Where cables leave the folding hinge of a drone's arm, something must hold them, so that folding doesn't drag them along the tube. That is this part's job.

It sits in a round 28 mm bore in anodised aluminium; there are 6 mm between the end of the cables' free bend and the arm tube. With the bore's axis as datum, the bundle is: two 5.5 mm power leads at (±6.4, -4.8), an 8 mm hose at (0, -7), and two 2.4 mm leads at (±5, -8.6). Some arms have no hose or lack one thin lead, but should use the same part. The gaps in the bundle will be filled with neutral-cure silicone at assembly. Leads are jacketed in silicone, the hose is polyurethane. Water and some spray liquid get this far. 12,000 a year.

The part must be soft on the jackets, tight in the bore and cheap. A disc of EPDM sheet, 3 mm thick, does all three; a steel-rule die cuts outline and opening in one stroke.

At 28.4 mm it is 0.4 mm larger than its bore and stays put by its own squeeze until the silicone has cured. That squeeze is only 1.4%, too little to count on against the pull of folding.

I give the bundle one common opening and not five holes. Hose and leads touch each other, so there is no room for rubber between them, and one shape serves arms with fewer leads. The opening is 18.3 mm wide, exactly across the two power leads. Its upper corners follow them with a 2.75 mm radius, and its lower ones are rounded to 6 mm round the thin leads. Silicone fills what is left and grips the leads and hose, but it hardly sticks to EPDM, and the opening's walls are smooth: with the gaps alone filled, the bundle can slide through the disc. So the disc sits flush with the bore's end at the arm tube, which is 36 mm wide inside and can't stop it, and the silicone also covers its hinge side, 3 mm deep and out to the bore's wall. That takes up the 3 mm left before the free bend, and gives 264 mm² of bond to the aluminium, which at only 0.2 MPa holds about 50 N. The thinnest rubber between opening and rim is about 2.3 mm.

The model, in CadQuery:

```python
"""Cable bung."""

import cadquery as cq

SOCKET_BORE = 28
POWER_LEAD_D = 5.5
HOSE_D = 8
LANES = {"plus": (6.4, -4.8), "minus": (-6.4, -4.8), "bus": (5, -8.6), "coax": (-5, -8.6), "hose": (0, -7)}  # one flat bundle on the outside of the fold


def bung_slot():
    (x, y), r, low = LANES["plus"], POWER_LEAD_D / 2, LANES["hose"][1] - HOSE_D / 2
    return (
        cq.Workplane("XY", origin=(-x - r, low, 0))
        .rect(2 * (x + r), y + r - low, centered=False)
        .extrude(3)
        .edges("|Z").edges("<Y").fillet(6)
        .edges("|Z").edges(">Y").fillet(r)
    )


def make_cable_bung():
    """Grips the bundle where it leaves the hinge; the gaps in the bundle are filled with neutral-cure silicone, which also covers the hinge side, 3 mm deep and out to the bore's wall."""
    return cq.Workplane("XY").circle(SOCKET_BORE / 2 + 0.2).extrude(3).cut(bung_slot())


result = make_cable_bung()
```
